- Closes the top of the box in which a carrier washer's waste water and exhaust air part. Both come in from above; the air leaves again upward.
- Datum: the box's front left outer corner, seen from above.
- Below: four upright walls, 2 mm thick, whose outer faces enclose 860 × 380 mm.
- Above: an inlet tube from the chamber, 250 mm outside with a 2 mm wall, centred 142 mm to the right and 137 mm back.
- Above: an exhaust port of the same tube, centred at 725 and 242 mm. It carries a polypropylene pipe of π × 246 × 4 × 1,442 mm³, which is 4.1 kg or 40 N.
- The box weighs 16 kg, centred 448 mm to the right and 190 mm back, and holds up to 6.4 kg of water, centred at 633 and 190 mm. It hangs by this sheet from the inlet tube and stands on a leg at 825 and 102 mm.
- All joints must be watertight.
- Flow: 13 l/min of water with some surfactant, then 1,300 m³/h of damp air, both at up to 60 °C.
- 30 a year.

The box needs a watertight cover with two large openings and little load, so a flat sheet is enough. I cut it by laser from 2 mm 316L, which stands up to warm water and surfactant and welds to walls of equal thickness.

The sheet lies on the walls' upper edges and ends flush with their outer faces. Each seam is then an outside corner that the welder reaches from outside, after the box is closed.

Both holes are 246 mm, the bore of the tubes. The tubes stand on the sheet with their 2 mm walls, and no ledge is left inside to hold water or disturb the air, which passes at 1,300/3,600/0.0475 = 7.6 m/s.

The exhaust port's outside is 8 mm from the inner face of the right wall and 11 mm from the rear one. Its middle, though, is 133 and 136 mm from them, so the pipe's 40 N bends the sheet. The inlet tube pulls harder: by the levers about the leg, it holds (157 × 377 + 63 × 192 + 40 × 100)/683 = 110 N of box, water and pipe. The leg bears the other 150 N. The weights lie behind both, and tip the box backward about the tube's middle with 220 × 53 + 40 × 105 + 150 × 35 = 21,110 N mm. The rear wall, 241 mm from that middle, therefore hangs on the sheet with (110 × 135 + 21,110)/376 = 96 N. Even if a strip of sheet only as wide as the tube had to carry this as far as the tube's middle, that gives 96 × 241/(250 × 2²/6) = 139 MPa, and 316L yields at 170 MPa. The tubes bridge their own holes, so the sheet needs no rib.

The part in FreeCAD (millimetres):

```python
"""Outflow top."""

import FreeCAD as App
import Part
from FreeCAD import Vector

AXIS_X = -228  # the inlet tube's middle; x and y here count from the machine's middle
BOWL_T = 2
OUTLET_Y = 535
STACK_AT = (355, 640)
STACK_D = 250
BOX_XS = (-370, 490)
BOX_YS = (398, 778)
BOX_T = 2


def make_outflow_top():
    top = Part.makeBox(BOX_XS[1] - BOX_XS[0], BOX_YS[1] - BOX_YS[0], BOX_T, Vector(0, 0, -BOX_T))
    for x, y in ((AXIS_X, OUTLET_Y), STACK_AT):
        # the cutter stands 1 mm proud of both sides
        at = Vector(x - BOX_XS[0], y - BOX_YS[0], -BOX_T - 1)
        top = top.cut(Part.makeCylinder(STACK_D / 2 - BOWL_T, BOX_T + 2, at))
    return top


result = make_outflow_top()
Part.show(result)
```
